- Job: upper lengthwise member of an inner side truss in a cargo robot's frame. The deck lies on it.
- Datum: forward face of the frame's rear end tube, x = 0. The rail ends against a crossmember's face at x = 1,110.
- Above: deck underside, flush with both end neighbours. Truss posts end 20 mm below it, centred at x = 412 and 815; a diagonal meets it at x = 742.
- Cross tubes, 20 mm square, butt on its inboard side at x = 210, 412, 615 and 815. On its outboard side one more butts at x = 412, and two 4 mm thick straps at x = 834 and 976.
- Loads, at 2.5 g: 1.1 kN from a crate's corner anywhere on top; ahead of x = 412 also a lengthwise push of 3.1 kN.
- Outdoors, wet and muddy. The deck is aluminium; all other neighbours are weldable steel.
- 400 a year. Low mass matters.

The longest clear span decides the section: 402 mm, from the end tube to the first post. With 1.1 kN in its middle and the ends taken as free to turn, the moment is 1,100 × 0.402 / 4 = 111 N m.

A 20 mm square tube sits flush with the deck and the posts. With a 1 mm wall its section modulus is about 434 mm³, so it sees 255 MPa. That calls for S355 rather than mild steel. Ahead of the first post the spans are shorter, and the push adds 3,100 / 73 = 42 MPa.

A 1.5 mm wall would add 0.3 kg a rail, which these loads don't need.

The tube is sawn square to 1,110 mm. It has no holes: the deck only rests on it, and everything else is welded to its faces.

CAD program (FreeCAD, mm):

```python
"""Rear inner rail."""

import FreeCAD as App
import Part
from FreeCAD import Vector

HALF_LENGTH = 1000
TUBE = 20
WALL = 1.0
END_INSIDE = HALF_LENGTH - TUBE
FOLD_X = 150
TUBE_CORNER = 2

length = FOLD_X - TUBE + END_INSIDE


def rounded_bar(size, radius):
    """A square bar along x, centred on the axis, with its long edges rounded."""
    bar = Part.makeBox(length, size, size, Vector(0, -size / 2, -size / 2))
    return bar.makeFillet(radius, [e for e in bar.Edges if e.Length > size + 1])


outside = rounded_bar(TUBE, TUBE_CORNER)
inside = rounded_bar(TUBE - 2 * WALL, TUBE_CORNER - WALL)

result = outside.cut(inside)
Part.show(result)
```
